- Position: under the end of a quadcopter's arm, where a soft guard is held by the motor's screws. The bush carries the screw's clamp to the arm, so that the guard isn't crushed, and holds the guard up.
- Screw: M3 x 12 countersunk, 90° head 6.72 mm across. It passes through the 5.5 mm arm into a motor base 3.2 mm thick, and mustn't come out on top.
- Arm: flat underside. From the screw hole a slot 3.2 mm wide runs outward.
- Guard: its floor is 2.5 mm thick, against the arm, with a 5.9 mm hole. A rim stands 4.6 mm from the hole's axis.
- Ground: 5 mm below the arm. The screw head mustn't touch it.
- Clamp: up to 500 N.
- Outdoors, with knocks and grit. 4,800 a year.

At 4,800 a year a small round part belongs on a bar-fed lathe. 6061-T6 cuts cleanly and is strong enough; it is anodised against damp.

The length is 4 mm. With an M3 x 12 screw of exact length, that puts 2.5 mm of thread in the motor base and ends 0.66 mm below its top. Such a screw may be 0.35 mm over or under length: the longest ends 0.3 mm below the top, and the shortest still has 2.2 mm of thread. A bush of 3.6 mm would leave only 0.26 mm above a screw of exact length, and the longest would come out on top by 0.1 mm. The bush stays 1 mm off the ground.

The shank is 6 mm, so it grips the guard's 5.9 mm hole and stays there during assembly. The flange is 8 mm across and 1.6 mm thick, and clears the rim. Between flange and arm remain 2.4 mm for a 2.5 mm floor, so the guard is squeezed by 0.1 mm and no more.

A 6.8 mm countersink takes the head flush. The arm's slot removes part of the end face; about 11 mm² still bears, and 500 N gives 46 MPa there. A 0.3 mm chamfer on that end leads the bush into the guard.

The model, in OpenSCAD:

```openscad
// Guard bush.

$fn = 96;

M3_HOLE = 3.2;
SINK_D = 6.8;
BUSH_D = 6;
BUSH_FLANGE = 8;
BUSH_FLANGE_T = 1.6;
GUARD_BUSH = 4;  // keeps the longest M3 x 12 screw below the top of the motor base

// Stands on its countersunk flange.
module bush(length) {
    shank = BUSH_D / 2;
    flange = BUSH_FLANGE / 2;
    hole = M3_HOLE / 2;
    rotate_extrude()
        polygon([
            [SINK_D / 2, 0],
            [flange, 0],
            [flange, BUSH_FLANGE_T],
            [shank, BUSH_FLANGE_T],
            [shank, length - 0.3],
            [shank - 0.3, length],
            [hole, length],
            [hole, SINK_D / 2 - hole]
        ]);
}

bush(GUARD_BUSH);
```
